The washing robot's body has a hatch, 610 x 348 mm with 25 mm corner radii, in a flat 2 mm aluminium frame. We need a raised edge round it that keeps water out and meets the lid's seal. You design one half; two make the ring, 400 halves a year.

Take the frame's top face as zero. The lid's underside lies at 27 mm when shut. A soft foam seal, 6 mm thick and 14 mm wide, hangs from it and should be pressed in by 2 mm. The seal's middle line is 612 x 350 mm. The lid's own rim hangs outside, with its inner face at 644 x 382 mm. The battery, 3.5 kg, is lifted through the hatch and may be rested on your edge. It is outdoors and often wet.

The height follows from the seal: 27 - (6 - 2) = 23 mm. The edge should be narrow, so that it sinks into soft foam and seals along a line, yet survive a battery set down on it. A 2 mm strip of 5052, the frame's own alloy, does both and welds to the frame.

The strip's outside measures 614 mm over the long side, with 27 mm corner radii. Its inner face is then flush with the hatch, so nothing catches on a step, and its middle lies under the seal's middle. That leaves 15 mm to the lid's rim.

Each half is a flat laser-cut strip with two rolled corners. A closed ring would need four corners that all come out true before its ends meet. With two halves, the joints fall in the middle of the short sides, on straight metal where a seam is easy to weld tight and dress.

The model, in CadQuery:

```python
"""Hatch collar, one half, drawn about its middle height: the frame's top face is z = -11.5."""

import cadquery as cq

SHEET = 2
COLLAR_X, COLLAR_Y, COLLAR_R, COLLAR_H = 307, 176, 27, 23


def half_block(x, y, r, h):
    """Half of a rounded rectangular block, flat at y = 0."""
    return (
        cq.Workplane("XY")
        .box(2 * x, y, h, centered=(True, False, True))
        .edges("|Z and >Y")
        .fillet(r)
    )


def half_band(x, y, r, t, h):
    """Half of a rounded rectangular band, open toward -y."""
    return half_block(x, y, r, h).cut(half_block(x - t, y - t, r - t, h))


result = half_band(COLLAR_X, COLLAR_Y, COLLAR_R, SHEET, COLLAR_H)
```
